A round thruster pod stands beside an underwater hull, and this part joins them. Datum: the centre of the hull's flat pad; x outward, z along the hull, y across.
- Pad: 48.4 long between 2 mm shoulders, 42.7 wide. M6 threads at y ±10, z ±15, 10.6 deep, left bare so that stainless screws bond this part to the hull's zinc anodes.
- A cable socket stands on the pad's centre, 21 across and 16 high. A 14 mm tube runs on from it to the pod.
- Pod: 64 across, axis parallel to z at x 75. Its M5 threads are 50° either side of the line to the hull, at z ±12.
- Thrust: 100 N along the pod's axis, both ways.
- The pod must come off while this part stays on the hull.
- Sea water to 300 m, knocks on deck.
- Two per vehicle, 80 a year.

The thrust acts 75 mm above the pad, so the foot takes 7.5 N·m. Spread over screws 30 mm apart, that is 7,500 / (2 x 30) = 125 N each. Bending in the neck stays under 1 MPa, so the size comes from what passes through it: a 21.5 mm bore for socket and tube, and four screws round it.

The profile is constant along z, so it is milled on end from 6061-T6, then hard anodised against the sea. The seats under the screw heads are masked and stay bare: the coat insulates, and without a bond to the zinc the part would pit wherever a knock chips it. The foot is 48 long and fits between the pad's shoulders, which can take thrust directly.

Two arms, 6 mm thick, wrap the pod to the M5 screws, whose heads stay reachable from outside. The M6 screws go in from the saddle side through 11 mm counterbores, which leave 11 mm under the heads. They are driven before the pod goes on, so the pod comes off by its own four screws.

The part in CadQuery (millimetres):

```python
"""Pylon. Origin on the pod's axis; the foot lies toward -X."""

import math
import cadquery as cq

THRUSTER_X = 188
SIDE_POD = dict(d=64)
PYLON_FOOT, PYLON_L, PYLON_W, WING_ANGLE, WING_R, FOOT_GRIP = 113, 48, 36, 50, 38, 11
FOOT_SCREWS = [(y, z) for y in (-10, 10) for z in (-15, 15)]
PYLON_BORE = 21.5
CLEAR = {3: 3.4, 4: 4.5, 5: 5.5, 6: 6.6}  # ISO 273, medium


def wing(out, along):
    return (-out * math.cos(a) + along * math.sin(a), out * math.sin(a) + along * math.cos(a))


foot, half, a = PYLON_FOOT - THRUSTER_X, PYLON_W / 2, math.radians(WING_ANGLE)
upper = [(foot, half), wing(WING_R, (half - WING_R * math.sin(a)) / math.cos(a)), wing(WING_R, 7), wing(25, 7)]

part = (
    cq.Workplane("XY")
    .polyline([(x, -y) for x, y in upper] + upper[::-1])
    .close()
    .extrude(PYLON_L / 2, both=True)
    .edges("|Z")
    .edges("<<X[-2]")
    .fillet(9)
    .cut(cq.Workplane("XY").circle(SIDE_POD["d"] / 2).extrude(PYLON_L / 2, both=True))
)

# The foot's bore and screws, drilled from the pod's axis
part = (
    part.copyWorkplane(cq.Workplane("YZ"))
    .pushPoints([(0, 0)])
    .hole(PYLON_BORE)
    .pushPoints(FOOT_SCREWS)
    .cboreHole(CLEAR[6], 11, -foot - FOOT_GRIP)
)

# The wings' screws, drilled from outside
for way in (-1, 1):
    outward = cq.Vector(-math.cos(a), way * math.sin(a), 0)
    face = cq.Plane(origin=outward * WING_R, xDir=(0, 0, 1), normal=outward)
    part = part.copyWorkplane(cq.Workplane(face)).pushPoints([(-12, 0), (12, 0)]).hole(CLEAR[5], 9)

result = part
```
